Lower leg of a rover, nine a year: it turns on the knee and guides a sprung wheel carrier. Datum: knee axis y, x down the leg, z toward its outer face.

- A thigh 38 wide, 16.5 end radius, turns inside, 5 to 135°.
- Servo horn at y = −19.5: M3 at x = ±7, a 24 × 7 × 1.2 strip flush under the heads. Opposite: a flanged 3 × 7 × 3 bearing.
- Guide block 28.9 × 20, M3 on 10 × 15, centred at x = 40.7, top at z = 15.5.
- The carrier's 37 × 5 strut leaves at z = 0.5 to 5.5; its plate stops on the shin at x = 53.
- Spring, 6.2 across, from (27.5, −15, 11) toward +x. Stop pin, 2 mm, at x = 36, y = 12.8.
- Solenoid 13 × 24 × 16, nose at (44.5, 5, −8), pushes an 8.6 wide pawl toward +y, into the carrier's rack. This lies against the strut at y = 14 to 18.5, z = −9.5 to 0.5, and leaves the shin with it.

Knee torque peaks at 4.9 N·m. Sandy.

One piece must hold the knee, guide, spring and lock in line, so I print it whole in PA12 powder. Only the bearing's seat is reamed afterwards, as a press fit needs it.

Two cheeks, 3 thick and 39 apart, straddle the thigh with 0.5 a side. The horn's strip lies in a recess and spreads the screws' load over the nylon.

A bridge 3.5 thick crosses the outer side at z = 15.5, and the guide block hangs from it by four screws in 3.4 holes. Blocks beside it hold the spring in a 6.8 bore and the stop pin. The end floor is 4 thick and cut open for the strut; what remains of it takes the carrier's plate at full bump.

The solenoid lies in a bed in that floor. The pawl runs in a channel of its own, so the rack's load goes into the shin and doesn't bend the plunger.

CAD program (CadQuery, mm):

```python
"""Wheel shin."""

import cadquery as cq

SHEET = 1.9                       # aluminium plates
M3_CLEAR = 3.4
M3_CLOSE = 3.2
M2_CLEAR = 2.4
M2_SINK = 4.6                     # countersink for ISO 10642 screws
LEAD_IN = 0.3
PLAY = 0.2                        # a side, round a bought case in a printed pocket
HORN_PCD = 14
HORN_FACE = 19.5
IDLER_FLANGE_D = 8.1
IDLER_PRINTED = 6.92
IDLER_SEAT = HORN_FACE + SHEET
SHIN_W, SHIN_DEPTH, SHIN_WALL, SHIN_FACE_T = 45, 42, 3, 2.5
SHIN_LOOP, SHIN_FACE_START, WHEEL_SHIN_L, SHIN_FLOOR = 31, -17, 53, 4
SHIN_WINDOW = 19
STRIP_L, STRIP_W, STRIP_T = 24, 7, 1.21
RUNNER_SIZE = (28.9, 20, 8)
BALL_GUIDE_H = 10
RUNNER_HOLES = [(x, y) for x in (-5, 5) for y in (-7.5, 7.5)]
RUNNER_X = 40.7
RAIL_Z = 5.5
BRIDGE_X = 25.5
BRIDGE_T = 3.5
STRUT_T = 5
STRUT_GAP = 0.5
STRUT_SPRING = dict(wire=0.8, outer=6.2, active_coils=13, free_length=25.5, fitted_length=18.5)      # 2 N/mm; it bears the standing rover as drawn
STRUT_SPRING_X, STRUT_SPRING_AT = 27.5, (-15, 11)
STRUT_PIN_AT = (36, 12.8)
SPRING_PIN_D = 2
CLUTCH_SIZE = (13, 16, 24)
CLUTCH_SCREW_Z = (-7, -17)
CLUTCH_X, CLUTCH_Y, CLUTCH_Z = 44.5, 5, -8                                 # middle of the solenoid's nose
DOG_D = 5
PAWL_W = 8.6
PAWL_T = 1.21
RACK_Y = 14
BRIDGE_Z = RAIL_Z + BALL_GUIDE_H


def block(x0, x1, y0, y1, z0, z1):
    middle = ((x0 + x1) / 2, (y0 + y1) / 2, (z0 + z1) / 2)
    return cq.Workplane("XY", origin=middle).box(abs(x1 - x0), abs(y1 - y0), abs(z1 - z0))


def side_window(x, z, length, height, r):
    """A rounded opening through both cheeks."""
    return (
        cq.Workplane("XZ", origin=(x, 0, z))
        .rect(length, height)
        .extrude(SHIN_W / 2, both=True)
        .edges("|Y")
        .fillet(r)
    )


def seat(body, plane, d, depth, at=(0, 0)):
    """A bore with a lead-in at its mouth."""
    return body.copyWorkplane(plane).pushPoints([at]).cskHole(d, d + 2 * LEAD_IN, 90, depth)


half, inner, depth = SHIN_W / 2, SHIN_W / 2 - SHIN_WALL, SHIN_DEPTH / 2
floor, back = WHEEL_SHIN_L - SHIN_FLOOR, -SHIN_DEPTH / 2
beside, behind, ahead = RUNNER_SIZE[1] / 2 + PLAY, RAIL_Z - STRUT_T - STRUT_GAP, RAIL_Z + STRUT_GAP
rack, pawl, bed = RACK_Y - STRUT_GAP, CLUTCH_X - PAWL_W / 2 - PLAY, CLUTCH_X + CLUTCH_SIZE[0] / 2

# two cheeks with a loop each, a flat outer face and a floor; the knee axis is y
shin = (
    block(-SHIN_LOOP, WHEEL_SHIN_L, -half, half, -depth, depth)
    .edges("|Y and <X").fillet(7)
    .edges("|Y and >X").fillet(2)
    .cut(side_window(8 - SHIN_LOOP, 0, 8, SHIN_DEPTH - 10, 3))
    .cut(
        cq.Workplane("XZ")
        .pushPoints([(WHEEL_SHIN_L - 10, -12.5), (WHEEL_SHIN_L - 10, 12.5)])
        .circle(2.3)
        .extrude(half, both=True)
    )
    .cut(block(-SHIN_LOOP, floor, -inner, inner, -depth, depth - SHIN_FACE_T))
    .cut(block(-SHIN_LOOP, SHIN_FACE_START, -inner, inner, 0, depth))
)
thigh_clearance = (                                     # clears the thigh when the knee is stretched
    cq.Workplane("XZ")
    .polyline([
        (SHIN_FACE_START, depth - SHIN_FACE_T),
        (SHIN_FACE_START + 10, depth - SHIN_FACE_T),
        (SHIN_FACE_START, depth - 0.9),
    ])
    .close()
    .extrude(inner, both=True)
)
shin = shin.cut(thigh_clearance).cut(block(floor - SHIN_WINDOW, floor, -inner, inner, 0, depth))

horn_side = cq.Workplane("XZ", origin=(0, -half, 0))
shin = (
    shin.copyWorkplane(horn_side)
    .slot2D(STRIP_L + 2 * PLAY, STRIP_W + 2 * PLAY)
    .cutBlind(-STRIP_T)
    .pushPoints([(1, 14)]).slot2D(20, 3.5)
    .pushPoints([(-5, -13), (WHEEL_SHIN_L - 9, 0)]).circle(1.5)
    .pushPoints([(-HORN_PCD / 2, 0), (HORN_PCD / 2, 0)]).circle(M3_CLOSE / 2)
    .cutBlind(-SHIN_WALL)
)
idler_side = cq.Workplane("ZX", origin=(0, half, 0))
shin = shin.copyWorkplane(idler_side).pushPoints([(0, 0)]).hole(IDLER_PRINTED, SHIN_WALL)
shin = seat(shin, idler_side, IDLER_FLANGE_D + 0.4, half - IDLER_SEAT)

shin = shin.cut(side_window(24.5, -1, 11, 25, 1.5))

# the bridge in the window, which carries the ball guide's runner
shin = (
    shin.union(block(BRIDGE_X, floor, -inner, inner, BRIDGE_Z, BRIDGE_Z + BRIDGE_T))
    .copyWorkplane(cq.Workplane("XY", origin=(RUNNER_X, 0, BRIDGE_Z + BRIDGE_T)))
    .pushPoints(RUNNER_HOLES).hole(M3_CLEAR, BRIDGE_T)
    .pushPoints([(0, 0)]).slot2D(14, 3).cutBlind(-BRIDGE_T)
)

# seats of the spring and the stop pin, and the strut's way through the floor
for side in (1, -1):
    shin = shin.union(block(BRIDGE_X, RUNNER_X, side * beside, side * inner, ahead, BRIDGE_Z))
shin = seat(
    shin, cq.Workplane("YZ", origin=(RUNNER_X, 0, 0)),
    STRUT_SPRING["outer"] + 0.6, RUNNER_X - STRUT_SPRING_X, STRUT_SPRING_AT,
)
shin = seat(
    shin, cq.Workplane("XY", origin=(0, 0, BRIDGE_Z + BRIDGE_T)),
    SPRING_PIN_D, BRIDGE_Z + BRIDGE_T - ahead, STRUT_PIN_AT,
)
shin = (
    shin.cut(block(floor, WHEEL_SHIN_L, -inner, inner, behind, BRIDGE_Z))
    .cut(block(floor, WHEEL_SHIN_L, rack, inner, CLUTCH_Z - 2, behind))
)

# bed of the solenoid, and the channel that takes the pawl's load off its plunger
shin = (
    shin.cut(block(floor, bed, -inner, CLUTCH_Y + PLAY, back, behind))
    .cut(block(bed, WHEEL_SHIN_L, -inner, CLUTCH_Y + PLAY, back, back + 2))
    .copyWorkplane(cq.Workplane("YZ", origin=(WHEEL_SHIN_L, 0, 0)))
    .pushPoints([(CLUTCH_Y + z, CLUTCH_Z) for z in CLUTCH_SCREW_Z])
    .cskHole(M2_CLEAR, M2_SINK, 90, WHEEL_SHIN_L - bed)
    .union(block(pawl - 3, floor, CLUTCH_Y + PLAY, rack, CLUTCH_Z - 2, behind))
    .cut(block(pawl, floor, CLUTCH_Y, rack, back, CLUTCH_Z + PAWL_T / 2 + PLAY))
    .cut(block(CLUTCH_X - DOG_D / 2 - PLAY, CLUTCH_X + DOG_D / 2 + PLAY, CLUTCH_Y, rack, back, CLUTCH_Z + DOG_D / 2 + 1))
)

result = shin
```
